Two air-filled cable conduits, 19 mm thick, and a 6 mm hose pass over a robot's elbow and rub there at every stroke. They need something smooth to lie on.
- Sits on a fixed 40 mm steel shaft, which is pushed through it at assembly.
- The swinging ears' inner faces are 64 mm either side of the middle; it must not touch them.
- Conduits and hose run between 52 mm left of the middle and the middle itself.
- The forearm's floor passes 80 mm above the shaft axis, and the conduits must fit under it.
- Must not turn or wander on the shaft.
- 95° of elbow motion, two shifts a day; no lubricant, no silicone. 300 a year.
- The robot sprays paint: solvent vapour can hang round the elbow. The shaft is earthed through the arm.

On the bare shaft a conduit would bend to a radius of 20 + 9.6 = 30 mm. An 80 mm drum raises that to 50 mm and still leaves 40 mm under the forearm's floor, twice what a conduit needs.

Acetal slides dry against plastic conduit and turns cleanly from thick tube. But plain acetal, at some 10¹³ ohm, is charged by the rubbing conduits, and a spark from it can light solvent vapour. So I chose static-dissipative acetal, below 10⁹ ohm, which drains into the earthed shaft. It has to be a carbon-filled grade, since many without carbon lie above that limit. The drum is 124 mm long, 2 mm short of each ear, and its outer edges are chamfered 3 mm so that a wandering conduit isn't cut. The bore is 40.1 mm, so the shaft passes through by hand.

One M6 set screw through the 20 mm wall holds it. I put it 40 mm to the right of the middle, where no conduit or hose runs over the hole. The thread uses the whole wall, which is what plastic needs. Even so, pressing on a smooth shaft isn't enough, because acetal creeps: about half the grip goes within weeks, and the drum could then turn, or wander 2 mm into an ear. So the screw's point stands in a dimple, which holds the drum even when the grip fades. I'm asking the shaft's designer for it: 6.5 mm wide, 2 mm deep with a flat floor, 40 mm to the right of the middle and at the screw's 200°. Round a 6 mm screw that leaves 0.25 mm of play either way, well short of the ears. The screw is 20 mm long, so its outer end sinks 2 mm below the drum's surface.

CAD program (FreeCAD, mm):

```python
"""Cable drum, drawn upright: z runs along the shaft from the middle, and +z is the right."""

import math
import FreeCAD as App
import Part
from FreeCAD import Vector

LEAD_IN = 0.5
EAR_IN = 64
ELBOW_BEARING = (40, 68, 19)
ELBOW_DRUM_R = 40


def polar(r, angle):
    return r * math.cos(math.radians(angle)), r * math.sin(math.radians(angle))


SHAFT_R = ELBOW_BEARING[0] / 2
BORE_R = SHAFT_R + 0.05
END = EAR_IN - 2
CHAMFER = 3
CABLE_DRUM_SECTION = [
    (BORE_R + LEAD_IN, -END),
    (ELBOW_DRUM_R - CHAMFER, -END),
    (ELBOW_DRUM_R, -END + CHAMFER),
    (ELBOW_DRUM_R, END - CHAMFER),
    (ELBOW_DRUM_R - CHAMFER, END),
    (BORE_R + LEAD_IN, END),
    (BORE_R, END - LEAD_IN),
    (BORE_R, -END + LEAD_IN),
]

# carbon-filled acetal, below 10^9 ohm, so that it can't hold a charge
points = [Vector(r, 0, z) for r, z in CABLE_DRUM_SECTION]
section = Part.Face(Part.makePolygon(points + points[:1]))
drum = section.revolve(Vector(0, 0, 0), Vector(0, 0, 1), 360)

# M6 x 20; its point stands in a dimple in the shaft, 2 deep
outward = Vector(*polar(1, 200), 0)
start = Vector(0, 0, 40) + outward * (SHAFT_R - 2.5)
set_screw = Part.makeCylinder(6 / 2, ELBOW_DRUM_R - SHAFT_R + 5, start, outward)

result = drum.cut(set_screw)
Part.show(result)
```
